- Seat for a small bevel gearbox that splits the lift drive of a pallet carrier to two screw jacks.
- It is welded on top of a box-tube member, 100 wide. Datum: that top face, z = 0. The gearbox's centre lies 28 mm from the member's inner edge.
- Gearbox foot: 108 x 76 mm and 12 thick, with four M8 screws on 90 along the member and 58 across it. Its shaft runs 35 above the foot.
- The shaft must run at z = 59, in line with the jacks' worm shafts on either side. Their seats are welded to the same member and end at the same height.
- Torque on the gearbox: 20 N m at most.
- Needed: 120 a year.

With the shaft at 59 and the gearbox 35 high, the seat has to finish at 24 mm. Welding pulls the member out of true, so I face this pad after welding, in the same cut as the jack seats. That puts all the shafts of the line at one height.

The blank is laser-cut S235 plate, 120 x 82 mm with 6 mm corners. This leaves 6 and 3 mm around the gearbox foot.

One row of screws falls 29 mm from the centre, just past the member's inner edge at 28 mm, so the threads cannot rely on the tube. They are blind M8 holes, tapped 15 deep in the pad itself. An M8 x 25 screw through the 12 mm foot gets 13 mm of thread. Drilling after welding also places the holes true to the jacks.

The part in FreeCAD (millimetres):

```python
"""End gearbox pad."""

import FreeCAD as App
import Part
from FreeCAD import Vector

JACK_PLATE_T = 24
END_GEARBOX_PAD = (120, 82)
BEVEL_HOLES = (90, 58)
PITCH = {3: 0.5, 4: 0.7, 5: 0.8, 6: 1, 8: 1.25, 10: 1.5, 12: 1.75}


def grid(dx, dy):
    return [(sx * dx / 2, sy * dy / 2) for sx in (-1, 1) for sy in (-1, 1)]


def tapped(d, depth):
    """A blind tapped hole down from z = 0, with the drill's run and point."""
    core, drilled = (d - PITCH[d]) / 2, depth + 3 * PITCH[d]
    thread = Part.makeCylinder(d / 2, depth, Vector(0, 0, -depth))
    drill = Part.makeCylinder(core, drilled - depth, Vector(0, 0, -drilled))
    point = Part.makeCone(0, core, 0.6 * core, Vector(0, 0, -drilled - 0.6 * core))
    return thread.multiFuse([drill, point]).removeSplitter()


PAD_THREAD = 15

length, width = END_GEARBOX_PAD
pad = Part.makeBox(length, width, JACK_PLATE_T, Vector(-length / 2, -width / 2, 0))
pad = pad.makeFillet(6, [e for e in pad.Edges if e.BoundBox.ZLength > JACK_PLATE_T / 2])

hole = tapped(8, PAD_THREAD)
pad = pad.cut([hole.translated(Vector(x, y, JACK_PLATE_T)) for x, y in grid(*BEVEL_HOLES)])

result = pad
Part.show(result)
```
